This closes the back of a dry-room battery case, 216 wide and 483 high, to IP20, 300 times a year. Seen from behind, from the middle of its lower edge, M4 screws hold it at x ±98, z 37.5, 121, 204.5, 278.5, 362, 445.5 and at x 0, z 473.5; M5 screws at x 0 and ±70, z 9.5, at x ±70, z 473.5, and at x ±16, z 253. If a cell bursts its vent, gas arrives between z 192 and 243 or between z 435 and 463 and must get out, away from a live strap close inside at x 50 to 73, z 213 to 457; the installer needs an M6 earth thread, and a technician must be able to prise up the tight lid, whose flange hangs inside down to z 463.

Nothing here needs a fold, so the panel is a flat 2 mm galvanised sheet, finished on the laser. Bare zinc also lets its screws bond it to the case.

Gas leaves through two rows of twelve upright slots, 20 × 3, centred at z 226 and 444. Each row opens about 700 mm². At 3 mm wide they keep fingers out, and they end 30 mm short of the live strap.

The earth thread is a stud pressed into a 6 mm hole at x −60, z 50. For the lid there is a window 14 × 16 at z 459 to 475. The flange covers all but its lowest 4 mm, which is enough for a screwdriver under the edge and still within IP20.

Twenty clearance holes, 4.5 for M4 and 5.5 for M5, take the screws.

CAD program (build123d, mm):

```python
"""Rear panel."""

from build123d import *

WIDTH = 216
HEIGHT = 483
PANEL, PANEL_CORNER = 2, 1
MID_Z = HEIGHT / 2
SHELF_Z = 243.5
SCREW_EDGE = 9.5
END_SCREWS_X = (-70, 0, 70)
FLOOR_END_SCREWS, LID_END_SCREWS = dict(zip(END_SCREWS_X, (5, 5, 5))), dict(zip(END_SCREWS_X, (5, 4, 5)))  # thread at each
EDGE_SCREW_X, EDGE_SCREWS_DZ = 98, (37, 120.5, 204)
EDGE_SCREWS_Z = [MID_Z + side * dz for side in (-1, 1) for dz in EDGE_SCREWS_DZ]
PRY_AT, PRY_WINDOW = (35, 467), (14, 16, 2)  # in the rear panel, for a screwdriver under the lid's flange
SHELF_SCREWS_X = (-16, 16)
VENT_SLOT, VENT_PITCH, VENT_COUNT = (20, 3), 8, 12
VENTS = [(25, 226), (25, 444)]
EARTH, EARTH_STUD = (60, 50), 6
CLEAR = {3: 3.4, 4: 4.5, 5: 5.5, 6: 6.6, 8: 9}  # ISO 273 clearance holes
LID_SCREW_Z = HEIGHT - SCREW_EDGE


def end_panel():
    """Origin: middle of the lower edge, inside; z points out of the case."""
    with BuildPart() as part:
        with BuildSketch():
            RectangleRounded(WIDTH, HEIGHT, PANEL_CORNER, align=(Align.CENTER, Align.MIN))
            with Locations([(side * EDGE_SCREW_X, z) for side in (-1, 1) for z in EDGE_SCREWS_Z]):
                Circle(CLEAR[4] / 2, mode=Mode.SUBTRACT)
            for z, screws in ((SCREW_EDGE, FLOOR_END_SCREWS), (LID_SCREW_Z, LID_END_SCREWS)):
                for x, d in screws.items():
                    with Locations((x, z)):
                        Circle(CLEAR[d] / 2, mode=Mode.SUBTRACT)
        extrude(amount=PANEL)
    return part.part


with BuildPart() as part:
    add(end_panel())
    with BuildSketch():
        with Locations([(-x, z) for x, z in VENTS]), GridLocations(VENT_PITCH, 0, VENT_COUNT, 1):
            SlotOverall(*VENT_SLOT, rotation=90)  # way out for vent gas
        with Locations((-EARTH[0], EARTH[1])):
            Circle(EARTH_STUD / 2)  # pressed-in earth stud
        with Locations([(-x, SHELF_Z + SCREW_EDGE) for x in SHELF_SCREWS_X]):
            Circle(CLEAR[5] / 2)
        with Locations((-PRY_AT[0], PRY_AT[1])):
            RectangleRounded(*PRY_WINDOW)
    extrude(amount=PANEL, mode=Mode.SUBTRACT)

result = part.part
```
